Background: the rear of a robot's base has a straight back and a slanted corner, all in thin sheet. This trim covers the sheet's top edge on the right half.

Requirements, from the middle of the back panel's outer face, at the sheet's top edge:
- Follow the panels: straight for 99 mm to the right, then slanted to a corner 276 mm to the right and 108 mm forward, then straight forward.
- The next trim on the side begins 128.2 mm forward. The left-hand trim ends 0.2 mm left of the middle.
- A raised cover stands on the base, its foot 20.5 mm inside the panels' faces all along. Close the gap up to it.
- Two M3 nuts in the slanted panel, 40 and 150 mm from its forward corner, 13.2 mm below the top edge.
- It is knocked by feet and carts, and painted.
- Largest piece the shop can form: 165 x 165 x 300 mm.
- Yearly need: 50.

The piece bends twice, by 31° and 59°, so a straight strip would need two mitred joints. Printed in PA12 powder it comes out in one, and its 280 x 132 mm outline just suits the chamber.

The section is an angle. An apron 4 mm thick lies against the panels and hangs 23 mm below their top edge, deep enough to surround the screw holes. A lip 3 mm thick runs 20 mm inward and stops 0.5 mm short of the raised cover. The outer top edge has a 3 mm radius against knocks.

Both 3.4 mm holes are square to the slanted face, the longest of the three, so two screws hold the whole piece and the short ends follow it.

At the middle I leave 0.2 mm on my side, for a 0.4 mm seam. That is finer than folded sheet repeats, so I expect to fit this end by hand before paint.

The model, in CadQuery:

```python
"""Right rear rim. The origin lies on the ground under the base's middle; right is -x, forward is -y, z is up.
The middle of the back panel's outer face, at the sheet's top edge, is at (0, 296, 302.47)."""

import cadquery as cq

CLEAR = {3: 3.4}
SEAM = 0.2  # half the gap between two covers
SMALL_FLANGE, SMALL_LENGTH, SMALL_LUG = 3, 23.5, 4
SMALL_SEAT = SMALL_FLANGE + SMALL_LENGTH + SMALL_LUG  # from the output face to the mounting face
BASE_W, BASE_L, BASE_CORNER, BASE_SIDE, BASE_TAIL = 276, 296, 39, 188, 99  # half sizes of the panels' outline
TRIM_T = 4
RIM_H = 26
RIM_W = 20
PANEL_T = 1.21
TOP_T = 4.76
CROWN_Z = 186
TOP_Z = CROWN_Z + SMALL_SEAT
DECK_POST = 80
DECK_Z = TOP_Z + TOP_T + DECK_POST
RIM_Z = DECK_Z + PANEL_T + 3
RIM_SCREW_Z = DECK_Z - 12
TAIL_SCREWS = (40, 150)


def plan(z, by=0.0):
    """The base's outline at height z, so much larger than its panels."""
    half = [(BASE_W - BASE_CORNER, -BASE_L), (BASE_W, BASE_CORNER - BASE_L), (BASE_W, BASE_SIDE), (BASE_TAIL, BASE_L)]
    outline = cq.Workplane("XY", origin=(0, 0, z)).polyline(half + [(-x, y) for x, y in reversed(half)]).close()
    return outline.offset2D(by, "intersection") if by else outline


def rim():
    body = plan(RIM_Z - RIM_H, TRIM_T).extrude(RIM_H).faces(">Z").edges().fillet(3)
    panels = plan(RIM_Z - RIM_H).extrude(DECK_Z + PANEL_T - (RIM_Z - RIM_H))
    opening = plan(DECK_Z, -RIM_W).extrude(RIM_Z - DECK_Z)
    return body.cut(panels).cut(opening)


def make_right_rear_rim():
    quarter = cq.Workplane("XY").box(400, 400, 400, centered=False).translate((-400 - SEAM, BASE_SIDE - 20 + SEAM, 0))
    tail = cq.Plane(
        origin=(-BASE_W, BASE_SIDE, RIM_SCREW_Z),
        xDir=(BASE_W - BASE_TAIL, BASE_L - BASE_SIDE, 0),
        normal=(BASE_SIDE - BASE_L, BASE_W - BASE_TAIL, 0),
    )
    screws = (
        cq.Workplane(tail)
        .workplane(offset=TRIM_T)
        .pushPoints([(u, 0) for u in TAIL_SCREWS])
        .circle(CLEAR[3] / 2)
        .extrude(-10)
    )
    return rim().intersect(quarter).cut(screws)


result = make_right_rear_rim()
```
